We need a housing that carries a robot's rolling forearm at the front of its elbow. Datum is the elbow's machined front face, 340 mm wide and 376 mm high, with the forearm axis 105 mm from its right edge and 155 mm below its top. Two taper roller bearings, 90 × 140 × 32, start 32 and 136 mm ahead of that face; a 110 × 140 × 12 lip seal sits in front of them. The front bearing presses with 8.5 kN and the rear one with 7.5 kN the other way. Behind them turns a 148 mm gear, from 6 to 28 mm, with a 76 mm pinion 108 mm from the axis, 22° below level on the left. A flat plate that carries the pinion's reducer bolts on from behind. A hose plate needs two M6 threads 126 mm forward. The case holds oil, warms by up to 40 K, and hangs far out on the arm. Yearly need: 1,500.

Weight counts here, so the case is aluminium A356, sand cast face down on one core. Strength is no issue: 8.5 kN at the front bearing bends the cone's root with about 840 N m, or less than 2 MPa. The cone tapers from a radius of 101 to 80 mm and still leaves 10 mm of wall round the seal.

Aluminium grows away from a steel cup by 0.053 mm on 140 mm over 40 K. The seats are therefore bored to 139.93, and the cups still grip when warm. Between the two bores a land of 128 mm gives each cup its shoulder.

Eleven M8 round the rim hold the case. Their heads sit in niches 28 mm ahead of the joint, so an M8 × 45 takes 17 mm of thread in the elbow. The front wall is 12 mm thick, with pockets cored behind it. Reamed 8 mm holes in the rear face locate both the elbow and the reducer's plate.

CAD program (CadQuery, mm):

```python
"""Gear case. x points forward, and the elbow's front face lies at x = 150; looking forward, y points left and z up, with the forearm axis at y = 0, z = 175."""

import math
import cadquery as cq

PITCH = {3: 0.5, 4: 0.7, 5: 0.8, 6: 1, 8: 1.25, 10: 1.5, 12: 1.75, 14: 2, 16: 2}
CLEARANCE = {3: 3.4, 4: 4.5, 5: 5.5, 6: 6.6, 8: 9, 10: 11, 12: 13.5, 16: 17.5}
COUNTERBORE = {3: 6.5, 4: 8, 5: 9.5, 6: 11, 8: 14.5, 10: 18, 12: 20, 16: 26}
LEAD_IN = 0.5
GRIP = 0.0005  # a bearing's seat in aluminium is smaller by this share, so that it still grips when warm


class Holes:
    """Holes whose mouths lie at a level and face a side. kind: through, flat, ream, bore (a seat), tap or tap through."""

    def __init__(self, side, level, spots, d, depth, kind="through"):
        self.side, self.level, self.spots = side, level, spots
        self.d, self.depth, self.kind = d, depth, kind


class Screws:
    """Cap screws whose heads face a side and bear at the seat's level; they pass the grip, then take their thread."""

    def __init__(self, size, length, side, seat, spots, grip, sunk=0):
        self.size, self.length, self.side, self.seat = size, length, side, seat
        self.spots, self.grip, self.sunk = spots, grip, sunk

    def under(self, depth):
        return self.seat - depth * (1 if self.side[0] == "+" else -1)

    def clear(self):
        return [Holes(self.side, self.under(-self.sunk), self.spots, COUNTERBORE[self.size], self.sunk, "flat"),
                Holes(self.side, self.seat, self.spots, CLEARANCE[self.size], self.grip)]

    def tapped(self):
        return [Holes(self.side, self.under(self.grip), self.spots, self.size, self.length - self.grip + 2 * PITCH[self.size], "tap")]


def oblong(u0, u1, v0, v1, radius=0):
    return [(u0, v0, radius), (u1, v0, radius), (u1, v1, radius), (u0, v1, radius)]


def bends(corners):
    """For each corner: its place, its radius and the unit directions to its two neighbours."""
    flat = [cq.Vector(c[0], c[1]) for c in corners]
    return [(p, c[2] if len(c) > 2 else 0, (flat[k - 1] - p).normalized(), (flat[(k + 1) % len(flat)] - p).normalized())
            for k, (p, c) in enumerate(zip(flat, corners))]


def inset(corners, by, least=3):
    """An anticlockwise outline moved inward; its radii follow, down to the least."""
    moved = []
    for p, radius, back, on in bends(corners):
        left_in, left_out = cq.Vector(back.y, -back.x), cq.Vector(-on.y, on.x)
        q = p + (left_in + left_out) * (by / (1 + left_in.dot(left_out)))
        moved.append((q.x, q.y, max(radius - by * math.copysign(1, on.cross(back).z), least)))
    return moved


def gripping(d):
    return round(d * (1 - GRIP), 2)


PAST = 4
ELBOW_RISE = 175
ROLL_AXIS = (0, ELBOW_RISE)
ELBOW_SIDE = -105
ELBOW_FRONT = 150
FRONT_SECTION = [(ELBOW_SIDE, 92, 20), (-42, -46, 20), (140, -46, 20), (236, 250, 20), (196, 330, 20), (-52, 330, 20), (ELBOW_SIDE, 262, 20)]
CASE_SEAT, CASE_FACE, CASE_NOSE, CASE_BLEND = 178, 204, 338, 16
CASE_CONE = [(0, CASE_SEAT), (102.4, CASE_SEAT), (101, 222, 30), (85, 286, 60), (80, CASE_NOSE, 1.5), (0, CASE_NOSE)]
CASE_SCREW_SPOTS = [(-87, 130), (-87, 232), (-34, 306), (-13, 311), (48, 312), (137, 312), (203, 276), (178, 130), (127, -28), (40, -28), (-29, -28)]
CASE_NICHES = [oblong(*sides, 7) for sides in ((-125, -72, 112, 146), (-125, -72, 214, 248), (-60, 6, 286, 350), (32, 66, 292, 350), (120, 154, 296, 350), (186, 250, 259, 293),
                                               (161, 230, 113, 147), (110, 170, -70, -11), (23, 57, -70, -11), (-70, -12, -70, -11))]  # round those screws, open to the rim
CASE_BOSSES, CASE_BOSS_X = [(112, 286), (172, 282)], 226
PLATE_BOSSES, PLATE_BOSS_X = [(-56, 92), (28, 54)], 276
ROLL_TEETH = 72
ROLL_PINION_TEETH = 36
ROLL_BEARING = (90, 140, 32)


def oil_port(side, level, spots, depth, sunk):
    """A spot face and an M10 x 1 thread for a DIN 908 plug; level is the face's."""
    return [Holes(side, level + sunk * (1 if side[0] == "+" else -1), spots, 16, sunk, "flat"), Holes(side, level, spots, 10, depth, "tap through")]


MOTOR_4_ANGLE, MOTOR_OFFSET = math.radians(-22), ROLL_TEETH + ROLL_PINION_TEETH
ROLL_SET = 0.08
MOTOR_4_AT = ((MOTOR_OFFSET - ROLL_SET) * math.cos(MOTOR_4_ANGLE), ELBOW_RISE + (MOTOR_OFFSET - ROLL_SET) * math.sin(MOTOR_4_ANGLE))
DRIVE_PLATE_X = 138
CASE_SCREWS = Screws(8, 45, "+X", CASE_SEAT, CASE_SCREW_SPOTS, CASE_SEAT - ELBOW_FRONT, 1.5)
CASE_DOWELS = [(-62, 44), (6, 312)]
PLATE_SCREWS = Screws(6, 25, "-X", DRIVE_PLATE_X, [(-32, 92), (44, 90), (142, 94), (168, 244), (40, 277), (-22, 272)], 12)
PLATE_DOWELS = [(6, 89), (140, 274)]
ROLL_BEARING_X = (182, 286)
DRESS_SCREWS = Screws(6, 16, "+X", PLATE_BOSS_X + 2, PLATE_BOSSES, 2)
CASE_OIL = oil_port("+X", CASE_FACE - 2, [(122, 154), (108, 106)], 12, 3)  # filler and drain
CASE_POCKETS = [[(-18, -2, 10), (118, -2, 10), (142, 68, 10), (-46, 68, 10)], [(100, 184, 10), (158, 184, 10), (150, 258, 10), (62, 258, 10)],
                [(160, 156, 10), (186, 156, 10), (214, 246, 10), (184, 246, 10)]]
CASE_HOLES = [Holes("-X", ROLL_BEARING_X[0], [ROLL_AXIS], gripping(ROLL_BEARING[1]), 32, "bore"),
              Holes("+X", CASE_NOSE, [ROLL_AXIS], gripping(ROLL_BEARING[1]), CASE_NOSE - ROLL_BEARING_X[1], "bore"),
              *CASE_SCREWS.clear(), *PLATE_SCREWS.tapped(), Holes("-X", ELBOW_FRONT, CASE_DOWELS + PLATE_DOWELS, 8, 12, "ream"),
              Holes("+X", CASE_BOSS_X, CASE_BOSSES, 8, 16, "tap"), *DRESS_SCREWS.tapped(), *CASE_OIL]


def rounds(corners):
    """Each corner as its one point, or as the start, middle and end of its arc."""
    runs = []
    for p, radius, back, on in bends(corners):
        half = back.getAngle(on) / 2
        leg = radius / math.tan(half)
        runs.append([p + back * leg, p + (back + on).normalized() * (radius / math.sin(half) - radius), p + on * leg] if leg > 1e-4 else [p])
    return runs


def sketch(workplane, corners):
    """Draws a closed outline with rounded corners."""
    for k, run in enumerate(rounds(corners)):
        workplane = workplane.lineTo(run[0].x, run[0].y) if k else workplane.moveTo(run[0].x, run[0].y)
        if len(run) == 3:
            workplane = workplane.threePointArc(run[1], run[2])
    return workplane.close()


def turn(corners, centre=(0, 0)):
    """Revolves a profile of (radius, x) corners about an axis along x."""
    plane = cq.Plane(origin=(0, *centre), xDir=(0, 1, 0), normal=(0, 0, -1))
    return sketch(cq.Workplane(plane), corners).revolve(360, (0, 0, 0), (0, 1, 0))


def blend(stations):
    """Lofts through (level, outline) stations."""
    wires = [sketch(cq.Workplane("YZ", origin=(level, 0, 0)), corners).val() for level, corners in stations]
    return cq.Workplane(obj=cq.Solid.makeLoft(wires, True))


def boss(d, root, top, centre=(0, 0)):
    """A cast boss or pocket with 3 degrees of draft and a rounded end."""
    return turn([(0, root), (d / 2 + abs(top - root) * 0.05, root), (d / 2, top, 2), (0, top)], centre)


def lump(corners, root, top):
    """A cast pad or pocket with 2 degrees of draft."""
    return blend([(root, inset(corners, -abs(top - root) * 0.035)), (top, corners)])


def drill(body, groups):
    """Cuts groups of holes; threads are plain, at their major diameter."""
    tools = []
    for h in groups:
        r = h.d / 2
        if h.kind == "tap":
            core, floor = r - PITCH[h.d] / 2, -h.depth - 2 * PITCH[h.d]
            shape = [(0, floor - 0.36 * core), (core, floor), (core, -h.depth), (r, -h.depth), (r, 0), (0, 0)]
        elif h.kind == "bore":
            shape = [(0, -h.depth), (r, -h.depth), (r, -LEAD_IN), (r + LEAD_IN, 0), (0, 0)]
        else:
            shape = [(0, -h.depth - 0.36 * r * (h.kind == "ream")), (r, -h.depth), (r, 0), (0, 0)]
        way = 1 if h.side[0] == "+" else -1
        tools += [turn([(u, h.level + way * v) for u, v in shape], s).val() for s in h.spots]
    return body.cut(cq.Workplane("XY").newObject(tools))


def gear_case_skin():
    top = CASE_FACE + CASE_BLEND
    case = blend([(ELBOW_FRONT, FRONT_SECTION), (CASE_SEAT + 4, inset(FRONT_SECTION, 1.5)), (top, inset(FRONT_SECTION, 26, 8))])
    case = case.cut(turn([(100, CASE_FACE, CASE_BLEND), (300, CASE_FACE), (300, top + 1), (99, top + 1)], ROLL_AXIS))  # the face, and its blend into the cone
    for niche in CASE_NICHES:
        case = case.cut(blend([(CASE_SEAT + 1, inset(niche, 2)), (CASE_SEAT + 3, niche), (top + 1, inset(niche, -6))]))
    case = case.union(turn(CASE_CONE, ROLL_AXIS))
    for centre in CASE_SCREW_SPOTS[:2]:
        case = case.cut(turn([(0, CASE_SEAT + 1), (10, CASE_SEAT + 1, 2), (12.5, 300), (0, 300)], centre))
    for centre in CASE_BOSSES:
        case = case.union(boss(20, CASE_SEAT, CASE_BOSS_X, centre))
    for centre in PLATE_BOSSES:
        case = case.union(boss(18, CASE_SEAT, PLATE_BOSS_X, centre))
    return case


def gear_case_room():
    room = turn([(0, ELBOW_FRONT - PAST), (77, ELBOW_FRONT - PAST), (76, 182), (64, 182), (64, CASE_NOSE + PAST), (0, CASE_NOSE + PAST)], ROLL_AXIS)
    room = room.union(boss(82, ELBOW_FRONT - PAST, CASE_FACE - 12, MOTOR_4_AT))
    for pocket in CASE_POCKETS:
        room = room.union(lump(pocket, ELBOW_FRONT - PAST, CASE_FACE - 12))
    return room


case = gear_case_skin().cut(gear_case_room())
result = drill(case, CASE_HOLES)
```
